Backbone of a SCARA's outer arm. Origin: elbow axis, underside.
- Elbow reducer below: 85 mm pilot, face at z = 3, sixteen M4 on 77, driven from above.
- Motor adapter: 62 spigot, 102 flange seated at z = 11, four M4 on 93.
- x = 400: nut bearing, 66 body, 86 flange seated at z = 33, six M5 on 75, heads up to z = 42.8. Over it a mount, screwed from below: M4 at radius 45.5, ±25° and ±75°, and at (368, ±44); 4 mm dowels at (379, ±45).
- On z = 33: rails, M4 at x = 158, 238, 317, y = ±41.5; bracket, M5 at x = 44, 60, y = ±41; two M4 earth screws.
- Cover, 3 mm wall, rests at z = 41. Rear plate: two M4, y = ±9, z = 16.
- Stop pins, 16 x 32, at (71, ±27.1), 8 mm proud below: 6.7 kN.
- Tool: 170 N sideways, 394 mm below the underside; 230 N upward.
- 500 yearly.

The side force sets the shape. It acts some 410 mm below the plate's middle, so it twists the arm with 70 N m. An open tray twists easily and a solid bar is heavy. I mill three crosses of 8 mm ribs, 28 mm high, on a 5 mm floor between elbow and nose. I estimate 1.9 mrad of twist, to be tested.

The seats for the nut bearing and the reducer are cut in one 6061 plate, which keeps the two axes parallel. The ends are R62 and R53, with 400 mm between them. The deck for rails and bracket lies at 33 mm, inside a 6.4 mm wall.

Above the 41 mm seam a lip, set in 3.3 mm, locates the cover with 0.3 mm to spare. The nose rises to 44 mm, so that the mount clears the bearing's screw heads by just over 1 mm. The stop pins go into blind holes 24 mm deep, outside the motor well. A flat pad at the rear takes the end plate.

The model, in FreeCAD:

```python
"""Arm plate."""

import math
import FreeCAD as App
import Part
from FreeCAD import Vector


def polar(r, angle):
    return (r * math.cos(math.radians(angle)), r * math.sin(math.radians(angle)))


def bolt_circle(d, count, start=0, x=0):
    return [(x + u, v) for u, v in (polar(d / 2, start + 360 * k / count) for k in range(count))]


def corners(dx, dy, x=0, y=0):
    return [(x - dx, y - dy), (x + dx, y - dy), (x + dx, y + dy), (x - dx, y + dy)]


OUTER_REACH = 400
ELBOW_STOP = 142.5
TAP_DRILL = {3: 2.5, 4: 3.3, 5: 4.2}
CLEAR = {3: 3.4, 4: 4.5, 5: 5.5, 6: 6.6, 10: 11}
COUNTERBORE = {4: 7.6, 5: 9.5}
THREAD_DEPTH = {4: 10, 5: 14}
CHIP_ROOM = 3  # drilled beyond a blind thread
LEAD_IN = 0.5
CORD, GROOVE_W, GROOVE_DEPTH = 1.5, 2, 1.2  # O-rings
ELBOW = dict(spline_d=85, spline_pcd=77, recess=3, spline_seal=65, spline_phase=11.25)
SPLINE_SCREWS = 16
MOTOR_GAP = 17  # motor face to circular spline
ADAPTER_T = 9
ADAPTER_SPIGOT = 62
ADAPTER_SCREWS = bolt_circle(93, 4)
LINK_EDGE = 0.8
POCKET_CORNER = 12
ARM_Z, ARM_T, ARM_R1, ARM_R2 = 261, 41, 62, 53
LIP_H, LIP_INSET, LIP_LEAD, LIP_END, ARM_WALL, DECK, ARM_FLOOR = 6, 3.3, 1, 340, 6.4, 33, 5
BAYS_X, BAY_L, BAY_W, BAYS, RIB_T, BAY_CORNER = 88, 86, 70, 3, 8, 5.5  # crossed ribs stiffen the arm against twist
DECK_END, NOSE_H = 350, 44  # the nose stands higher than the deck, and carries the nut mount over the spline nut's flange
ADAPTER_WELL_D, SPLINE_SINK = 104, 4.2
ADAPTER_SEAT = ELBOW["recess"] + MOTOR_GAP - ADAPTER_T
TAIL_PAD_W = 32
TAIL_SCREWS = [(-9, 16), (9, 16)]
TAIL_GAP = 1.5
PIN_TIGHT = 0.03
ELBOW_PIN = dict(d=16, l=32, proud=8, buffer=28, bare=16, bare_r=76, buffer_r=76)


def stop_pair(pin, swing):
    """The places of the two buffers that meet the bare pin, behind the axis, after the given swing."""
    apart = (pin["buffer"] + pin["bare"]) / 2
    bare_r, buffer_r = pin["bare_r"], pin["buffer_r"]
    angle = 180 - swing - math.degrees(math.acos((bare_r ** 2 + buffer_r ** 2 - apart ** 2) / (2 * bare_r * buffer_r)))
    return [polar(buffer_r, -angle), polar(buffer_r, angle)]


ELBOW_STOPS = stop_pair(ELBOW_PIN, ELBOW_STOP)
ELBOW_PIN_SUNK = ELBOW_PIN["l"] - ELBOW_PIN["proud"]
ELBOW_PIN_SEAT = ELBOW_PIN["d"] - PIN_TIGHT
NUT_RING_D = 66
NUT_FLANGE_D = 86
NUT_FLANGE_T = 7
NUT_PCD = 75
NUT_SPIGOT = 13
SPLINE_NUT = dict(z=243, l=71)
SPLINE_SEAT_Z = SPLINE_NUT["z"] + SPLINE_NUT["l"] - NUT_SPIGOT - NUT_FLANGE_T
MOUNT_SINK = 8
NOSE_SCREWS, SCALLOP_D = [polar(45.5, angle) for angle in (-75, -25, 25, 75)], 6  # they pass the nut's flange in scallops of its well
MOUNT_SCREWS = [(-32, -44), *NOSE_SCREWS, (-32, 44)]
MOUNT_DOWELS, DOWEL_D, DOWEL_L = [(-21, -45), (-21, 45)], 4, 16
RAIL_Y = 41.5
RAIL_SCREWS = [(158, 0), (238, 0), (317, 0)]
LEG_X = 52
LEG_Y = 53
LEG_HOLE_Y = 12
LEG_FOOT_PITCH = 16
LEG_SCREWS = corners(LEG_FOOT_PITCH / 2, LEG_Y - LEG_HOLE_Y, LEG_X)
ARM_EARTHS = [(72, -10), (72, 10)]
CENTRE = [(0, 0)]


def bore(shape, d, z0, z1, at=CENTRE):
    return shape.cut([Part.makeCylinder(d / 2, abs(z1 - z0), Vector(x, y, min(z0, z1))) for x, y in at])


def seat(shape, d, mouth, floor, at=CENTRE):
    """A bore with a lead-in at its mouth."""
    shape = bore(shape, d, mouth, floor, at)
    way = Vector(0, 0, -1 if floor < mouth else 1)
    return shape.cut([Part.makeCone(d / 2 + LEAD_IN, d / 2, LEAD_IN, Vector(x, y, mouth), way) for x, y in at])


def tapped(shape, m, mouth, end, at, room=CHIP_ROOM):
    """Blind threads, with the tap drill's hole beyond them."""
    shape = bore(shape, m, mouth, end, at)
    return bore(shape, TAP_DRILL[m], end, end + math.copysign(room, end - mouth), at)


def groove(shape, ring, face):
    """A face groove for the O-ring of that bore."""
    base = Vector(0, 0, face)
    outer = Part.makeCylinder((ring + CORD + GROOVE_W) / 2, GROOVE_DEPTH, base)
    inner = Part.makeCylinder((ring + CORD - GROOVE_W) / 2, GROOVE_DEPTH, base)
    return shape.cut(outer.cut(inner))


def tapered(r1, r2, length, z=0, pad=0):
    """Two round ends joined by their tangents; pad is the width of a flat behind the rear end."""
    side = math.degrees(math.acos((r1 - r2) / length))
    (ax, ay), (bx, by) = polar(r1, side), polar(r2, side)

    def line(p, q):
        return Part.LineSegment(Vector(*p, z), Vector(*q, z)).toShape()

    def arc(p, q, r):
        return Part.Arc(Vector(*p, z), Vector(*q, z), Vector(*r, z)).toShape()

    edges = [
        line((ax, -ay), (length + bx, -by)),
        arc((length + bx, -by), (length + r2, 0), (length + bx, by)),
        line((length + bx, by), (ax, ay)),
    ]
    if pad:
        rear = -r1 - TAIL_GAP
        touch = math.degrees(math.atan2(pad / 2, rear) - math.acos(r1 / math.hypot(pad / 2, rear)))
        px, py = polar(r1, touch)
        mx, my = polar(r1, (side + touch) / 2)
        edges += [
            arc((ax, ay), (mx, my), (px, py)),
            line((px, py), (rear, pad / 2)),
            line((rear, pad / 2), (rear, -pad / 2)),
            line((rear, -pad / 2), (px, -py)),
            arc((px, -py), (mx, -my), (ax, -ay)),
        ]
    else:
        edges.append(arc((ax, ay), (-r1, 0), (ax, -ay)))
    return Part.Face(Part.Wire(edges))


def arm_outline(inset=0, z=0):
    return tapered(ARM_R1 - inset, ARM_R2 - inset, OUTER_REACH, z)


def spline_holes(gear):
    return bolt_circle(gear["spline_pcd"], SPLINE_SCREWS, gear["spline_phase"])


def nut_holes(x=0):
    return bolt_circle(NUT_PCD, 6, 30, x)


def shifted(points, x):
    return [(x + u, v) for u, v in points]


RAIL_THREADS = [(x, side * RAIL_Y) for side in (-1, 1) for x, _ in RAIL_SCREWS]
NUT_WELL_D, NUT_SEAT, TAIL_X, TAIL_THREAD = NUT_FLANGE_D + 2, SPLINE_SEAT_Z - ARM_Z, -ARM_R1 - TAIL_GAP, 13  # the tail's threads run through into the adapter well


def bay_pockets():
    """What is milled away between the crossed ribs."""
    slope = math.atan(BAY_W / BAY_L)
    dx = BAY_L / 2 - RIB_T / 2 / math.sin(slope)
    dy = BAY_W / 2 - RIB_T / 2 / math.cos(slope)
    plans = []
    # triangles along the two long sides
    for k in range(BAYS):
        x = BAYS_X + (k + 0.5) * BAY_L
        for side in (-1, 1):
            y = side * BAY_W / 2
            plans.append([(x - dx, y), (x + dx, y), (x, y - side * dy)])
    # diamonds between the bays, halved at the two ends
    for k in range(BAYS + 1):
        x = BAYS_X + k * BAY_L
        plan = [(x, -dy)]
        if k < BAYS:
            plan.append((x + dx, 0))
        plan.append((x, dy))
        if k > 0:
            plan.append((x - dx, 0))
        plans.append(plan)

    pockets = []
    for plan in plans:
        points = [Vector(x, y, ARM_FLOOR) for x, y in plan]
        pocket = Part.Face(Part.makePolygon(points + points[:1])).extrude(Vector(0, 0, ARM_T))
        pockets.append(pocket.makeFillet(BAY_CORNER, [e for e in pocket.Edges if e.BoundBox.ZLength > 1]))
    return pockets


def deck_pocket():
    inside = arm_outline(ARM_WALL, DECK).extrude(Vector(0, 0, ARM_T))
    pocket = inside.common(Part.makeBox(DECK_END + ARM_R1, 2 * ARM_R1, 2 * ARM_T, Vector(-ARM_R1, -ARM_R1, 0)))
    ends = [e for e in pocket.Edges if e.BoundBox.XMin > DECK_END - 0.01 and e.BoundBox.ZLength > 1]
    return pocket.makeFillet(POCKET_CORNER, ends)


nose = [(OUTER_REACH, 0)]

arm = tapered(ARM_R1, ARM_R2, OUTER_REACH, pad=TAIL_PAD_W).extrude(Vector(0, 0, ARM_T))
arm = arm.makeChamfer(LINK_EDGE, [e for e in arm.Edges if e.BoundBox.ZMax < 0.01])
lip = arm_outline(LIP_INSET, ARM_T).extrude(Vector(0, 0, LIP_H))
lip = lip.makeChamfer(LIP_LEAD, [e for e in lip.Edges if e.BoundBox.ZMin > ARM_T + LIP_H - 0.01])
arm = arm.fuse(lip).removeSplitter()
arm = arm.cut(Part.makeBox(OUTER_REACH, 2 * ARM_R1, LIP_H, Vector(LIP_END, -ARM_R1, NOSE_H)))
arm = arm.cut(deck_pocket())
arm = arm.cut(bay_pockets())
arm = seat(arm, ELBOW["spline_d"], 0, ELBOW["recess"])
arm = groove(arm, ELBOW["spline_seal"], ELBOW["recess"])
arm = bore(arm, ADAPTER_WELL_D, ADAPTER_SEAT, DECK)
arm = seat(arm, ADAPTER_SPIGOT, ADAPTER_SEAT, 0)
arm = bore(arm, CLEAR[4], 0, ADAPTER_SEAT, spline_holes(ELBOW))
arm = bore(arm, COUNTERBORE[4], ADAPTER_SEAT, ADAPTER_SEAT - SPLINE_SINK, spline_holes(ELBOW))
arm = bore(arm, 4, 0, ADAPTER_SEAT, ADAPTER_SCREWS)
arm = bore(arm, NUT_WELL_D, NUT_SEAT, NOSE_H, nose)
arm = bore(arm, SCALLOP_D, NUT_SEAT, NOSE_H, shifted(NOSE_SCREWS, OUTER_REACH))
arm = seat(arm, NUT_RING_D, NUT_SEAT, 0, nose)
arm = tapped(arm, 5, NUT_SEAT, NUT_SEAT - THREAD_DEPTH[5], nut_holes(OUTER_REACH))
arm = tapped(arm, 5, DECK, DECK - THREAD_DEPTH[5], LEG_SCREWS)
arm = tapped(arm, 4, DECK, DECK - THREAD_DEPTH[4], ARM_EARTHS + RAIL_THREADS)
arm = bore(arm, CLEAR[4], 0, NOSE_H, shifted(MOUNT_SCREWS, OUTER_REACH))
arm = bore(arm, COUNTERBORE[4], 0, MOUNT_SINK, shifted(MOUNT_SCREWS, OUTER_REACH))
arm = bore(arm, DOWEL_D, NOSE_H, NOSE_H - DOWEL_L / 2, shifted(MOUNT_DOWELS, OUTER_REACH))
arm = seat(arm, ELBOW_PIN_SEAT, 0, ELBOW_PIN_SUNK, ELBOW_STOPS)
arm = arm.cut([Part.makeCylinder(4 / 2, TAIL_THREAD, Vector(TAIL_X, y, z), Vector(1, 0, 0)) for y, z in TAIL_SCREWS])

result = arm.removeSplitter()
Part.show(result)
```
